- Locates a loose black rim on top of an open ballast box, so that the rim stays put on a moving swing yet lifts off by hand.
- Datum: the top edges of the box's walls, and the middle of the box.
- Box: inner faces 81 by 128 mm apart.
- Rim: flat ABS lying on the wall edges, with a central opening of 70 by 117 mm, corners rounded to 2 mm. This part is fixed under it.
- Ballast: a cloth bag whose shoulders come to 2.5 mm below the datum. Its middle bulges up through the rim's opening.
- Load: only the rim's own weight and small sideways pushes.
- Indoors; one a year.

The rim needs something that drops between the walls and stops it sliding. A second flat frame under it does that without bending or screws. It is laser-cut from black ABS like the rim, so solvent cement joins the two.

Outside it measures 80.4 by 127.4 mm. That leaves 0.3 mm to the wall on every side: loose enough to lift off, close enough to keep the rim in line. The opening repeats the rim's 70 by 117 mm with 2 mm corners, so the bag can bulge through without meeting a step. The frame is then 5.2 mm wide.

The bag sets the depth. At 2 mm thick the frame stays 0.5 mm above the bag's shoulders, and the rim rests on the walls and not on the ballast.

The part in OpenSCAD (millimetres):

```openscad
// Rim spigot.
// Cemented under the rim, it drops between the walls. Its underside lies on z = 0, the walls' top edges at z = 2.

$fn = 96;

PLATE = 2;
WIDE_BORDER = 7.5;
CORNER = 2;
BOX_L = 85;
BOX_W = 132;
RIM_PLAY = 0.3;  // the rim lifts off

module rim_frame(inset) {
    linear_extrude(PLATE)
        difference() {
            square([BOX_L - 2 * inset, BOX_W - 2 * inset], center = true);
            offset(r = CORNER)
                square([BOX_L - 2 * (WIDE_BORDER + CORNER), BOX_W - 2 * (WIDE_BORDER + CORNER)], center = true);
        }
}

rim_frame(PLATE + RIM_PLAY);
```
